- Insulates one motor terminal post where it passes through a bare, earthed aluminium floor into the inverter.
- Post: 8 mm copper. Its top is 21 mm above the floor's motor side.
- Floor: 12 mm thick with an 11 mm hole. On the motor side the hole is opened to 19 mm for 5 mm.
- The end of the motor's winding lies 4 mm below the floor, under the hole.
- Above the floor the post passes a current sensor 8.5 mm high with a 13.3 mm opening.
- A flat copper link, 11 mm wide, is screwed to the top of the post and covers it.
- Up to 650 V DC, switched fast. Wanted from post to floor: at least 8 mm along any surface and 5.5 mm through air.
- Winding heat on one side; vibration.
- 600 a year.

Distance along the surface decides the length. On the motor side the bush stands out 3.5 mm below the floor and is bare through the 5 mm counterbore. A leak must cross its end and climb 8.5 mm of its side, about 9.5 mm in all; through air it is over 6.5 mm. On top, a 13 mm head carries the insulation 8.5 mm up, to 0.5 mm below the link.

The head fills the sensor's opening with 0.15 mm to spare and rests on the floor, and the link closes the top. So the bush is shut in and needs neither glue nor thread.

PTFE stands the winding's heat and doesn't track. It is soft, so the link must clamp the post alone. The post stands 9 mm above the floor. A head of the same height would stand proud with any tolerance, and by about 0.1 mm more over 100 K. A head that stands proud keeps the link off the copper, and the joint loosens and heats as the PTFE creeps. So the head is 8.5 mm high, which leaves 0.4 mm for tolerances when it is hot; even if the bush rises by 0.5 mm, over 8 mm of surface and 6 mm of air are left on both sides of the floor. At 600 a year it is turned from rod in one chucking: 10.9 mm shank, 13 mm head, 8.2 mm bore. A mould would never pay.

The part in FreeCAD (millimetres):

```python
"""Phase bush."""

import FreeCAD as App
import Part
from FreeCAD import Vector

CHAMFER = 0.5
FLOOR_T = 12
BRIDGE = (120, 34, 9)
POST_D = 8
BUSH_OUT, BUSH_HEAD_D = 3.5, 13  # with the floor's counterbore, 9.5 of creepage and 6.5 of air from post to floor
BUSH_END = FLOOR_T + BRIDGE[2] - 0.5  # below the post's top, so that the link clamps copper alone

bore_r = (POST_D + 0.2) / 2
body_r = 10.9 / 2
head_r = BUSH_HEAD_D / 2

# The (radius, z) corners of the half section, with every outer corner chamfered
contour = [
    (bore_r, -BUSH_OUT),
    (body_r - CHAMFER, -BUSH_OUT),
    (body_r, -BUSH_OUT + CHAMFER),
    (body_r, FLOOR_T),
    (head_r - CHAMFER, FLOOR_T),
    (head_r, FLOOR_T + CHAMFER),
    (head_r, BUSH_END - CHAMFER),
    (head_r - CHAMFER, BUSH_END),
    (bore_r, BUSH_END),
]
points = [Vector(r, 0, z) for r, z in contour]
half_section = Part.Face(Part.makePolygon(points + points[:1]))

result = half_section.revolve(Vector(0, 0, 0), Vector(0, 0, 1), 360)
Part.show(result)
```
